This arm joins a drive wheel to a castor and swings on a pivot between them, so both follow the floor.

Datum: wheel axis, x forward, z up.

- Axle and reducer share an 80 mm bore at the datum: four M12 on a 130 circle, starting on x, for the axle, whose flange, 158 across, lies on the outboard face; four M10 passing through on 100, at 45 degrees, for the reducer.
- The pivot's flanged boss is at x = 330: spigot 56, flange 94 across on the outboard face, six M8 on a 76 circle, starting on x. The axes must be parallel within 0.1 degree.
- The castor's steel pad, 124 long, is centred at x = 660 and 19.5 outboard of the arm's middle. Its top is at z = 47.7.
- Rubber buffers, 30 in diameter, stand 110 each side of the pivot with tops at z = -68.6. They should touch at 1.75 degrees.
- Steel stops, 19 thick, stand 155 each side of the pivot with tops at z = -70.9. The arm should lie on them at 2.1 degrees.
- A round guard, 259 across, stands about the castor's swivel axis, up to z = 1.
- A cable shelf lies at z = 142, back from x = 545.

Wheel and castor each bear up to 6.6 kN; the castor trails by 50. 120 a year.

All the interfaces lie in one upright plane, so the arm is a single 19 mm S355 plate, laser-cut and tapped. The pad is welded on first. Then the 80 and 56 mm seats are bored, and the outboard face is cut true round them, in one set-up; four holes hold the arm for this.

The axes' direction is set by the flanges of axle and boss, though, not by the short bores. On raw plate, a bow of 0.42 mm over the arm's 797 mm would tilt them to each other by 8 x 0.42 x 330 / 797² = 0.00175, which is the whole 0.1 degree. So the outboard face has two seats, 160 and 96 across, faced in the same set-up as the bores. They are 0.5 deep, more than that bow, so that both clean up. The arm is shimmed where it is held, not pulled flat, or it would spring back and tilt the seats again. The two holding holes behind the axle lie under the cutter, so they are tapped M6 and screwed from the inboard face; the other two are 6.6 mm.

Axle and boss sink in equally, so the wheel keeps its place beside the pivot, and arm and castor stand 0.5 mm further out. The model shows the left arm; the right one, with its pad and seats, is the mirror image.

The straight belly lies at z = -64.8. That is the buffers' height plus 125 x tan 1.75° = 3.8 mm, so they touch at the right angle.

The nose decides the strength. With the castor swung outward, its load acts 69.5 mm off the plate and twists it by 6.6 kN x 69.5 = 459 N m. So the nose is deepest, 77 mm, where the pad begins. The shear there is 459,000 / (0.28 x 77 x 19²) = 59 N/mm². It tapers to 52 mm at the tip, and a 25 mm radius eases the inner corner behind the pad.

A window between the two seats saves weight.

The model, in build123d:

```python
"""Left rocker arm, drawn flat: x forward from the wheel axis, y up from the floor, so that the wheel axis is at y = 125. Its outboard face is at z = 0."""

import math
from functools import cache
from build123d import *

BASE_T = 6.35
PAD_T = 12.7
SLAB_T = 19.05
CLEAR = {3: 3.4, 4: 4.5, 5: 5.5, 6: 6.6, 8: 9, 10: 11, 12: 13.5}  # clearance holes, ISO 273


def circle_of(count, d, first=0):
    return [(d / 2 * math.cos(a), d / 2 * math.sin(a)) for a in (math.radians(first + 360 * k / count) for k in range(count))]


GROUND_GAP = 30
BASE_TOP = GROUND_GAP + BASE_T
WHEEL_D = 250
AXLE_Z = WHEEL_D / 2
AXLE_PILOT = 80
REDUCER_HOLES = circle_of(4, 100, 45)
STUB_HOLES = circle_of(4, 130)
CASTOR_X = 660
CASTOR_H = 160
PIVOT_X = CASTOR_X / 2  # midway, so that wheel and castor bear the same load
BOSS_D = 56
BOSS_HOLES = circle_of(6, 76)
AXLE_SEAT_D, BOSS_SEAT_D, SPOT_FACE = 160, 96, 0.5  # faced seats for the flanges of axle and boss, and their depth
SWING, BUFFER_ARM, BUFFER_D, BUFFER_H = 1.75, 110, 30, 20  # the wheel moves 10 each way before the rubber
ARM_BELLY = BASE_TOP + BUFFER_H + (BUFFER_ARM + BUFFER_D / 2) * math.tan(math.radians(SWING))
STOP_ARM = 155
PAD_TOP = CASTOR_H + PAD_T
CUT = Mode.SUBTRACT


def holes(d, spots=((0, 0),)):
    with Locations(*spots):
        Circle(d / 2, mode=CUT)


def windows(l, w, r, spots=((0, 0),)):
    with Locations(*spots):
        RectangleRounded(l, w, r, mode=CUT)


TOOLING_HOLES = [(-68, AXLE_Z - 28), (-68, AXLE_Z + 28), (110, AXLE_Z), (450, AXLE_Z)]
ARM_CREST, ARM_TIP_TOP, ARM_NECK_R = (CASTOR_X - 60, 250), 225, 25  # the nose is deepest where its pad begins, since the trailing castor bends and twists it


@cache
def make_rocker_arm():
    with BuildPart() as arm:
        with BuildSketch() as outline:
            knee, nose = PIVOT_X + STOP_ARM + 20, CASTOR_X + 55
            neck = (knee + 55, PAD_TOP)
            Polygon((0, ARM_BELLY), (knee, ARM_BELLY), (knee + 20, 145), neck, (nose, PAD_TOP), (nose, ARM_TIP_TOP), ARM_CREST, (0, AXLE_Z + 70), align=None)
            fillet(outline.vertices().sort_by_distance(neck)[0], ARM_NECK_R)
            windows(120, 70, 30, [(195, AXLE_Z + 5)])
            with Locations((0, AXLE_Z)):
                Circle(82)
                holes(AXLE_PILOT)
                holes(CLEAR[10], REDUCER_HOLES)
                holes(12, STUB_HOLES)
            with Locations((PIVOT_X, AXLE_Z)):
                holes(BOSS_D)  # H7, bored in one set-up with the axle's seat
                holes(8, BOSS_HOLES)
            holes(6, TOOLING_HOLES[:2])  # tapped, and screwed from inboard, since they lie under the cutter
            holes(CLEAR[6], TOOLING_HOLES[2:])
        extrude(amount=SLAB_T)
        with BuildSketch():  # faced in the set-up that bores the arm, so that the flanges hold both axes parallel
            with Locations((0, AXLE_Z)):
                Circle(AXLE_SEAT_D / 2)
            with Locations((PIVOT_X, AXLE_Z)):
                Circle(BOSS_SEAT_D / 2)
        extrude(amount=SPOT_FACE, mode=CUT)
    return arm.part


result = make_rocker_arm()
```
